Please design the top plate of a bench frame, 600 wide and 400 deep, that carries a robot arm and its work. x runs from the middle, y from the front edge.

- Rails with M5 slot nuts lie below at x = 0 and ±290. Cross rails at y = 244 and 326 take the arm's four M6 bolts, on an 82 square round (−105, 285).
- Two Ø5 dowels place the arm, on Ø119 round that point, at 58° and 212°.
- Posts with M5 threads stand at (±290, 390), a lamp stand at (−10, 331) and (−10, 344).
- M4 screws come from above at x = 30 and 259 with y = 50 and 324, and at (−141, 48), (−53, 80), (−27, 340), (−246, 338), (−292, 227), (−281, 224); M3 at (−210, 253.5) and (−210, 316.5).

The arm's peak moment is 82 N m. Indoors, wiped damp. One is needed.

The rails carry the arm, so this plate mainly has to place things and hold threads. The arm's bolts go straight through Ø6.6 holes into the cross rails and clamp the plate between foot and rail; the 82 N m doesn't bend it.

I take 5 mm sheet of 5052-H32. That gives the M4 screws 5 mm of thread, 1.25 diameters, without inserts. It also lets the M5 countersinks go 3.1 mm deep and leaves 1.9 mm below them. The rail screws are sunk from above, so the top stays flat for wiping; those for posts and lamp stand are sunk from below, so the plate lies flat on the rails.

For one plate, laser cutting needs no tool. A laser edge is too rough for dowels, so their two holes are reamed to Ø5 and the pins pressed in. The outline has R1 corners and a 0.5 mm chamfer along the upper edge, where hands rest.

CAD program (OpenSCAD, mm):

```openscad
// Deck.

$fn = 96;

FOOT_HALF_W = 58;  // at the plinth
FOOT_BOLT_SQUARE = 82;
FOOT_DOWEL_D = 5;
FOOT_DOWEL_CIRCLE = 119;
FOOT_DOWEL_ANGLES = [58, 212];  // it fits one way only
GRID = 20;
BASE_W = 600;
BASE_DEPTH = 400;
DECK_T = 5;
DECK_R = 1;
EDGE_BREAK = 0.5;
RAIL_X = [GRID / 2 - BASE_W / 2, 0, BASE_W / 2 - GRID / 2];
DECK_SCREW_Y = [130, 362];
ARM_AT = [-105, 285];
POST_Y = BASE_DEPTH - GRID / 2;
PLATE_SIZE = [255, 300, 12];
PLATE_AT = [144.5, 187];
PLATE_INSET = 13;
TRAY_AT = [-97, 90];
TRAY_SCREWS = [[-44, -42], [44, -10]];
HOOD_L = 60;
HOOD_W = 76;
STAND_AT = [-10, 337.5];
CORD_CLAMP_AT = [-31, 340];
REGULATOR_AT = [-294, 242];
REGULATOR_TURN = -15;
REGULATOR_SCREWS = [[6, -14], [17, -14]];
LEAD_CLAMP_AT = [-246, 356];
LEAD_CLAMP_SIZE = [26, 26, 32];
CLEARANCE = [[2, 2.4], [2.5, 2.9], [3, 3.4], [4, 4.5], [5, 5.5], [6, 6.6]];
SINK_D = 11.2;
SINK_DEPTH = 3.1;
eps = 0.01;

FOOT_BOLTS = [for (i = [1, -1], j = [1, -1]) [i, j] * FOOT_BOLT_SQUARE / 2];
PLATE_SCREWS = [for (i = [1, -1], j = [1, -1]) [i * (PLATE_SIZE[0] / 2 - PLATE_INSET), j * (PLATE_SIZE[1] / 2 - PLATE_INSET)]];
HOOD_AT = [-FOOT_HALF_W - 1, 0];  // from the foot's middle
HOOD_SCREWS = [for (side = [1, -1]) [14 - HOOD_L, side * (HOOD_W / 2 - 6.5)]];
STAND_SCREWS = [[0, -6.5], [0, 6.5]];  // from under the deck
CORD_SCREW = [4, 0];
CLAMP_SCREW = [0, -LEAD_CLAMP_SIZE[1] / 2 - 5];
DECK_SCREWS = [for (x = RAIL_X, y = DECK_SCREW_Y) [x, y]];
POST_SCREWS = [[RAIL_X[0], POST_Y], [RAIL_X[2], POST_Y], for (p = STAND_SCREWS) STAND_AT + p];


module at(places) {
    for (p = places) translate([p[0], p[1], 0]) children();
}

// A hole through the deck.
module drill(d) {
    translate([0, 0, -eps]) cylinder(d = d, h = DECK_T + 2 * eps);
}

// A countersink, down from z = 0.
module sink() {
    translate([0, 0, -SINK_DEPTH])
        cylinder(r1 = SINK_D / 2 - SINK_DEPTH, r2 = SINK_D / 2 + eps, h = SINK_DEPTH + eps);
}

// The plate, its upper edges broken.
module plate() {
    hull()
        for (x = [DECK_R - BASE_W / 2, BASE_W / 2 - DECK_R], y = [DECK_R, BASE_DEPTH - DECK_R])
            translate([x, y, 0]) {
                cylinder(r = DECK_R, h = DECK_T - EDGE_BREAK);
                cylinder(r = DECK_R - EDGE_BREAK, h = DECK_T);
            }
}

difference() {
    plate();

    // rails, posts and stand
    at(concat(DECK_SCREWS, POST_SCREWS)) drill(lookup(5, CLEARANCE));
    at(DECK_SCREWS) translate([0, 0, DECK_T]) sink();
    at(POST_SCREWS) rotate([180, 0, 0]) sink();

    // arm's foot and cable hood
    at([ARM_AT]) {
        at(FOOT_BOLTS) drill(lookup(6, CLEARANCE));
        at([HOOD_AT]) at(HOOD_SCREWS) drill(3);
        for (angle = FOOT_DOWEL_ANGLES)
            rotate([0, 0, angle]) translate([FOOT_DOWEL_CIRCLE / 2, 0, 0]) drill(FOOT_DOWEL_D);
    }

    // M4 threads
    at([PLATE_AT]) at(PLATE_SCREWS) drill(4);
    at([TRAY_AT]) at(TRAY_SCREWS) drill(4);
    at([CORD_CLAMP_AT + CORD_SCREW, LEAD_CLAMP_AT + CLAMP_SCREW]) drill(4);
    at([REGULATOR_AT]) rotate([0, 0, REGULATOR_TURN]) at(REGULATOR_SCREWS) drill(4);
}
```
